A toy quadcopter's propeller is driven by this shaft, 800,000 a year. Counting from its lower end, a plastic gear wheel is pressed on the first 3.7 mm. Two bronze bushes of 2 mm bore carry it at 4.1 to 6.1 mm and 22.7 to 24.7 mm, and it is put in from below, through both. From 24.8 mm up, a moulded propeller hub slides on; its bore ends at 33 mm and will be shaped to suit. A small screw enters that hub from the side at 29.1 mm and must find its seat at any angle. The shaft turns at up to 4,900 rpm with 5 mN m, or 12 mN m when blocked, and takes 0.3 N of pull. Crashes knock the propeller sideways.

Since the shaft passes both bushes from below, nothing on it may be thicker than the running diameter. It is a plain pin of 1.97 mm, 33 mm long, with 0.03 mm of play in the bushes. One diameter also lets it go through a centreless grinder in one pass.

The steel is 42CrMo4 wire, chosen to resist bending in a crash, and blackened. It is cut to length, the ends are pointed with a 0.2 mm chamfer, and the first 3.4 mm of the foot get a rolled knurl whose crests are ground flush, for the wheel to grip.

At the top, two flats 1.5 mm apart and 2.5 mm long carry the torque into the hub. Below them a ring groove, 1 mm wide and 1.62 mm across, takes the end of the screw at any angle. The groove is the thinnest round section. Blocked, it sees 16 x 12 / (π x 1.62³) = 14 MPa in torsion, which is little for this steel. A sideways knock bends the pin most at the upper bush, where it has its full diameter.

The model, in build123d:

```python
"""Rotor shaft."""

from functools import cache
from build123d import *

WALL = 1
GEAR_Z = 17.6
GEAR_HUB_BELOW = 2.2
SHAFT_D, SHAFT_L, SHAFT_CHAMFER = 1.97, 33, 0.2
SHAFT_Z = GEAR_Z - GEAR_HUB_BELOW + WALL
FLATS = 1.5
FLATS_L = 2.5
CROSS_Z, GROOVE_D, GROOVE_W = 45.5, SHAFT_D - 0.35, 1  # the propeller's screw ends in a groove
UP = (Align.CENTER, Align.CENTER, Align.MIN)


@cache
def make_rotor_shaft():
    """A pin of one diameter, with two flats at its top and a groove for the propeller's screw. The knurl at its foot is not drawn."""
    with BuildPart() as shaft:
        Cylinder(SHAFT_D / 2, SHAFT_L, align=UP)
        chamfer(shaft.edges().filter_by(GeomType.CIRCLE), SHAFT_CHAMFER)
        with Locations(*[(0, side * (FLATS + SHAFT_D) / 2, SHAFT_L - FLATS_L) for side in (1, -1)]):
            Box(SHAFT_D, SHAFT_D, FLATS_L, align=UP, mode=Mode.SUBTRACT)
        with BuildSketch(Plane.XY.offset(CROSS_Z - SHAFT_Z)):
            Circle(SHAFT_D)
            Circle(GROOVE_D / 2, mode=Mode.SUBTRACT)
        extrude(amount=GROOVE_W / 2, both=True, mode=Mode.SUBTRACT)
    return shaft.part


result = make_rotor_shaft()
```
